This piece holds a 0.9 kg camera, lens down, beside a horizontal arm. The datum is the middle of the piece's bottom edge, level with the arm's underside; x runs along the arm and z up.

- The arm's side face is 38.1 mm high, with a slot for 5/16 screws at z = 19.05.
- Above the arm stands an angle's leg, 71.4 mm wide and 6.35 mm thick, flush with that face. It has 5/16 clearance holes at x = ±19.05, z = 57.15 and a 1/4 hole at x = 0, z = 98.
- The camera's base lies on the piece's other face. Its 1/4-20 socket, 6.5 mm deep, is at z = 98 and its straight front edge at z = 74. The camera must come back square each time.
- The camera screw is 19.05 mm long, with a 1.6 mm washer.
- The plate below lies against the arm's underside and reaches under this piece, its top at z = 0. A 6 mm dowel stands up from it at x = 0, its axis 3 mm from the arm, 9.7 mm high. It sets the position along the arm.

Five a year, indoors.

A flat plate does this job, so I laser-cut it from 6061-T6 and then drill the camera screw's hole and ream the dowel holes. The thickness of 6.35 mm comes from the camera screw: 19.05 − 1.6 − 6.35 − 6.35 leaves 4.75 mm in a socket 6.5 mm deep.

One screw can't keep the camera square. Two 6 mm dowels, pressed in at x = ±30 and z = 71, put their tops at 74, just under the body's front edge. Their 60 mm spacing sets the angle.

At the bottom, a notch 6.2 mm wide and 13 mm high drops over the standing dowel with 0.2 mm of play. The notch is 3.3 mm higher than the dowel, so the bottom edge stands on the plate below, and that sets the height. The 5/16 screws follow, with 0.4 mm of play all round in their 8.8 mm holes.

The plate is 137.5 mm wide up to z = 76.2, which spreads the two arm screws to x = ±40. Above that it tapers to 68 mm at z = 127. Two more holes at x = ±19.05 bolt it to the angle. Clear anodising is masked where fits matter.

CAD program (FreeCAD, mm):

```python
"""Camera upright, drawn flat: x runs along the arm, y is the brief's z, and z runs from the arm's face to the camera."""

import FreeCAD as App
import Part
from FreeCAD import Vector

CELL = 38.1
CLEAR_1_4 = 6.8
CLEAR_5_16 = 8.8
PLATE_T = 6.35
TABLE_W = 317.5
FRONT_Y = -TABLE_W / 2
ANGLE_ROWS = (CELL / 2, 3 * CELL / 2)
LENS_Y = -90
PLATE_HALF = LENS_Y - FRONT_Y
UPRIGHT_H, UPRIGHT_SHOULDER, UPRIGHT_TOP_HALF, UPRIGHT_BOLT = 127, 76.2, 34, 40
MOUNT_RISE = 71  # the lens mount, above the arm's underside
TRIPOD_Z, CAMERA_FRONT = 27, 3  # the 1/4-20 socket to ISO 1222, and the body's front, behind the lens mount
PIN_D = 6
PIN_PRESS = 0.02
PIN_AWAY = 30
PIN_NOTCH_W, PIN_NOTCH_H = 6.2, 13  # a third dowel keys the upright to the head plate
UPRIGHT_SPOTS = [(side * y, z) for y, z in ((UPRIGHT_BOLT, CELL / 2), (CELL / 2, CELL + ANGLE_ROWS[0])) for side in (-1, 1)]
TRIPOD_SPOT = (0, MOUNT_RISE + TRIPOD_Z)
PIN_SPOTS = [(side * PIN_AWAY, MOUNT_RISE + CAMERA_FRONT - PIN_D / 2) for side in (-1, 1)]


def upright_outline():
    notch_r = PIN_NOTCH_W / 2
    notch_y = PIN_NOTCH_H - notch_r
    half = [
        (notch_r, notch_y),
        (notch_r, 0),
        (PLATE_HALF, 0),
        (PLATE_HALF, UPRIGHT_SHOULDER),
        (UPRIGHT_TOP_HALF, UPRIGHT_H),
    ]
    points = half + [(-x, y) for x, y in reversed(half)]
    sides = Part.makePolygon([Vector(x, y, 0) for x, y in points])
    notch_end = Part.Arc(Vector(-notch_r, notch_y, 0), Vector(0, PIN_NOTCH_H, 0), Vector(notch_r, notch_y, 0))
    return Part.Face(Part.Wire(sides.Edges + [notch_end.toShape()]))


def hole(spot, radius):
    x, y = spot
    return Part.makeCylinder(radius, PLATE_T + 2, Vector(x, y, -1))


upright = upright_outline().extrude(Vector(0, 0, PLATE_T))
holes = [hole(spot, CLEAR_5_16 / 2) for spot in UPRIGHT_SPOTS]
holes.append(hole(TRIPOD_SPOT, CLEAR_1_4 / 2))
holes += [hole(spot, (PIN_D - PIN_PRESS) / 2) for spot in PIN_SPOTS]

result = upright.cut(holes)
Part.show(result)
```
